Two disc diodes in a welding rectifier share 21 kA at a tenth duty or 9.6 kA at half duty, and this plate lies on top of them to bring in the current and take out their heat. From the midpoint between them, their 58 mm contact faces lie 38 mm to each side, with centring holes for 3 mm pins. A foil conductor 164 mm wide and 92 mm long lies on top, centred on that point, and springs press with 24 kN over each diode. Held by that pressure alone, the plate must settle flat on both. M10 clamp screws stand 100 mm to each side and 32 mm to front and rear; a transformer turn begins 82 mm to the rear. Water at 3 bar comes and goes through G1/8 hose tails on the left. A thermostat with an M4 stud and a 17 mm hexagon needs a seat behind the foil, on the right. Thirty a year.

Current and heat both cross this plate's faces, so it is ETP copper, milled flat to keep contact resistance low. The foil covers both diodes, so current only has to cross the thickness: 10,500 A / 2,635 mm² = 4.0 A/mm² at each diode.

- Two 8 mm water ways, 22 mm apart, run across the plate and are joined at the far end by a third drilling, plugged at the front. Water therefore passes over each diode twice.
- At 19.05 mm thick, the plate keeps 5.5 mm of copper above and below the ways.
- The 3 mm pin holes lie midway between the ways, with 5.5 mm of wall to each.
- It is 164 mm wide, like the foil, and 13 mm clear of the screws. It runs 71 mm to the rear: the thermostat's M4 thread fits behind the foil there, and 11 mm stays free to the turn.
- No screw holds it, so it can follow the diodes' faces.

CAD program (FreeCAD, mm):

```python
"""Anode plate. Floats on the two diodes, and cools them. The midpoint between them is at x = 0, y = -230; the plate's underside is at z = 0."""

import FreeCAD as App
import Part
from FreeCAD import Vector

UP, RIGHT, LEFT, FRONT = Vector(0, 0, 1), Vector(1, 0, 0), Vector(-1, 0, 0), Vector(0, -1, 0)
SIDES = (1, -1)
TOLERANCE = 1e-7


def at(x=0, y=0, z=0, way=UP, x_dir=RIGHT):
    """A place on a face, with its own z pointing out of that face."""
    return App.Placement(Vector(x, y, z), App.Rotation(x_dir, way.cross(x_dir), way, "ZXY"))


def span(width, middle=0):
    return middle - width / 2, middle + width / 2


def crossing(mouths, lengths):
    """Drillings that run a little past the one they meet, as (mouth, depth)."""
    return [(mouth, length + 2) for mouth, length in zip(mouths, lengths)]


T19 = 19.05
G18 = 9.73  # ISO 228
PITCH = {4: 0.7, G18: 0.907}
POINT, TAP_RUN_OUT = 0.3, 3  # a drill's point in diameters; the core hole beyond a thread in pitches
PORT = {G18: 10}  # thread of a port
PIN_D = 3
WATER_WAY = 8
DIODE_X = 38
DIODE_Y = -230
COIL_W = 164
ANODE_Y = (-285, -159)
DIODE_WAYS = span(22, DIODE_Y)  # water passes over each diode twice
THERMOSTAT_AT = (70, -171.5)
TURN_WAY_X = 57.5
TURN_ACROSS = COIL_W / 2 + TURN_WAY_X
ANODE_PORTS = [at(-COIL_W / 2, y, T19 / 2, LEFT, Vector(0, s, 0)) for s, y in zip(SIDES, DIODE_WAYS)]
ANODE_PLUG = at(TURN_WAY_X, ANODE_Y[0], T19 / 2, FRONT)
ANODE_WAYS = crossing([*ANODE_PORTS, ANODE_PLUG], (TURN_ACROSS, TURN_ACROSS, DIODE_WAYS[1] - ANODE_Y[0]))


def drill(body, d, depth, place):
    tool = Part.makeCylinder(d / 2, depth, Vector(0, 0, -depth))
    return body.cut([tool.transformed(place.toMatrix())], TOLERANCE)


def blind(body, d, depth, place):
    """A hole that ends in the drill's point."""
    shank = Part.makeCylinder(d / 2, depth, Vector(0, 0, -depth))
    tip = Part.makeCone(0, d / 2, POINT * d, Vector(0, 0, -depth - POINT * d))
    tool = shank.fuse(tip)
    return body.cut([tool.transformed(place.toMatrix())], TOLERANCE)


def tap_drill(d):
    return round(d - PITCH[d] + 0.01, 1)


def tap(body, d, depth, place):
    """A blind thread over its core hole."""
    body = blind(body, tap_drill(d), depth + TAP_RUN_OUT * PITCH[d], place)
    return drill(body, d, depth, place)


def port(body, d, place):
    return tap(body, d, PORT[d], place)


def drilled_circuit(body, ways):
    """Water ways that meet, each with a port or a plug in its mouth."""
    for mouth, depth in ways:
        body = blind(body, WATER_WAY, depth, mouth)
        body = port(body, G18, mouth)
    return body


part = Part.makeBox(COIL_W, ANODE_Y[1] - ANODE_Y[0], T19, Vector(-COIL_W / 2, ANODE_Y[0], 0))
part = part.makeFillet(6, [e for e in part.Edges if abs(e.BoundBox.ZLength - T19) < 0.01])
for s in SIDES:
    part = drill(part, PIN_D, T19, at(s * DIODE_X, DIODE_Y, T19))
part = tap(part, 4, 8, at(*THERMOSTAT_AT, T19))
part = drilled_circuit(part, ANODE_WAYS)

result = part.removeSplitter()
Part.show(result)
```
